In a prosthetic hand the middle finger is driven and the ring finger only follows. This part makes it follow, past a fixed side plate that stands between the two.

Datum: the knuckle axis and the middle finger's outer face; x runs along the part, y toward the back of the hand.

- Middle finger: one M3 screw at (14.9, -6.1).
- Ring finger: its inner face is 12.78 mm from the datum face. Two 2.5 mm rivets at (12, 0) and (24.4, 0). It turns on the same axis, on its own bearing.
- The side plate's end is a 5.8 mm radius round the axis, from 4.5 to 7.2 mm above the datum face.
- Soft finger covers begin 30 mm from the axis.
- Torque to pass on: up to 6 N m, either way.
- Worn daily in a damp glove; 600 a year.

The two fingers lie 12.78 mm apart with a plate end between them, so the tie has to go round it. A U of thin strip does: one leg on each finger, and a web 6.9 mm from the axis, 1.1 mm clear of the plate.

The ring finger has its own bearing on the axis, so a single screw on the middle finger is enough to turn it. A lobe on that leg reaches down to the screw.

The screw sits 16.1 mm from the axis and carries 6 / 0.0161 = 373 N. Acting about 8.6 mm from the middle of the web, that twists it with 3.2 N m. For a web 13.3 mm wide and 1.21 mm thick the shear is 3 × 3200 / (13.3 × 1.21²), about 490 MPa. Soft stainless would yield, so the strip is 420, laser-cut and folded at 1.9 mm inner radius while soft, then hardened. The rivet hole at (12, 0) begins only 0.7 mm from the fold, which would pull it oval, so it is left out of the laser cut and drilled after folding, before the strip is hardened. It also resists sweat better than plain spring steel.

The part in OpenSCAD (millimetres):

```openscad
// Inner strip.

$fn = 96;
eps = 0.01;

CORE_T = 3.42;
STRIP_T = 1.21;
M3_CLEAR = 3.4;
FINGER_CRANK = [13.2, -9.2];
MIDDLE_Z = -0.4;
RING_FINGER_Z = 15.8;
MIDDLE_TOP_Z = MIDDLE_Z + CORE_T;
// u along the strips, v across
STRIP_WAY = -12.5;
STRIP_V = [-3.8, 5.3];
STRIP_R = 1.9;
STRIP_LOBE_R = 3.5;
RING_RIVETS = [[12, 0], [24.4, 0]];
RING_RIVET_HOLE = 2.6;

function polar(radius, angle, centre = [0, 0]) = centre + radius * [cos(angle), sin(angle)];
function turn(point, angle) = polar(norm(point), atan2(point.y, point.x) + angle);
function wrap(angle) = angle - 360 * floor(angle / 360);

web = 6.9;
low = -8;
high = STRIP_V[1];
height = RING_FINGER_Z - MIDDLE_TOP_Z;
ends = [24.4, 23.8];
strip_holes = [[turn(FINGER_CRANK, -STRIP_WAY)], RING_RIVETS];
hole_d = [M3_CLEAR, RING_RIVET_HOLE];
corner = STRIP_T + STRIP_R;
reach = 40;  // past the tips of both legs

// The direction of the belt's line from circle a to circle b.
function way(a, b) =
    atan2(b[1] - a[1], b[0] - a[0]) - asin((b[2] - a[2]) / norm([b[0] - a[0], b[1] - a[1]]));

// The points of a belt round circles [x, y, r]; a negative r bends it inwards.
function belt(circles) =
    let (n = len(circles))
    [for (k = [0 : n - 1])
        let (
            c = circles[k],
            r = c[2],
            before = way(circles[(k + n - 1) % n], c),
            after = way(c, circles[(k + 1) % n]),
            sweep = r > 0 ? wrap(after - before) : -wrap(before - after),
            steps = r == 0 ? 0 : max(1, ceil($fn * abs(sweep) / 360))
        )
        for (i = [0 : steps])
            polar(r, before - 90 + (steps == 0 ? 0 : sweep * i / steps), [c[0], c[1]])];

// A leg from behind the web to its round tip; a screw's hole gets a lobe.
function strip_leg(leg) =
    let (
        start = web + corner,
        v_low = STRIP_V[0],
        u = strip_holes[leg][0].x,
        v = strip_holes[leg][0].y,
        lobe = v < v_low
            ? [[u, v, STRIP_LOBE_R], [u + STRIP_LOBE_R + 1.6, v_low - 1.5, -1.5]]
            : []
    )
    concat(
        [[web - 1, low, 0], [start, low, 0]],
        lobe,
        [[ends[leg], (v_low + high) / 2, (high - v_low) / 2],
         [start, high, 0], [web - 1, high, 0]]
    );

module layer(z0, z1) {
    translate([0, 0, z0]) linear_extrude(z1 - z0) children();
}

module holes(points, d, z0, z1) {
    for (p = points)
        translate([p.x, p.y, z0]) cylinder(d = d, h = z1 - z0);
}

module round_side(radius) {
    hull()
        for (x = [web + corner, reach], z = [corner, height - corner])
            translate([x, z]) circle(radius);
}

// The web, its two bends and the flat legs, seen from the side.
module bent_sheet() {
    rotate([90, 0, 0])
        linear_extrude(2 * reach, center = true)
            difference() {
                round_side(corner);
                round_side(STRIP_R);
            }
}

difference() {
    intersection() {
        bent_sheet();
        union() {
            layer(-1, height / 2 + eps) polygon(belt(strip_leg(0)));
            layer(height / 2 - eps, height + 1) polygon(belt(strip_leg(1)));
        }
    }
    for (leg = [0, 1]) {
        z = leg * (height - STRIP_T);
        holes(strip_holes[leg], hole_d[leg], z - eps, z + STRIP_T + eps);
    }
}
```
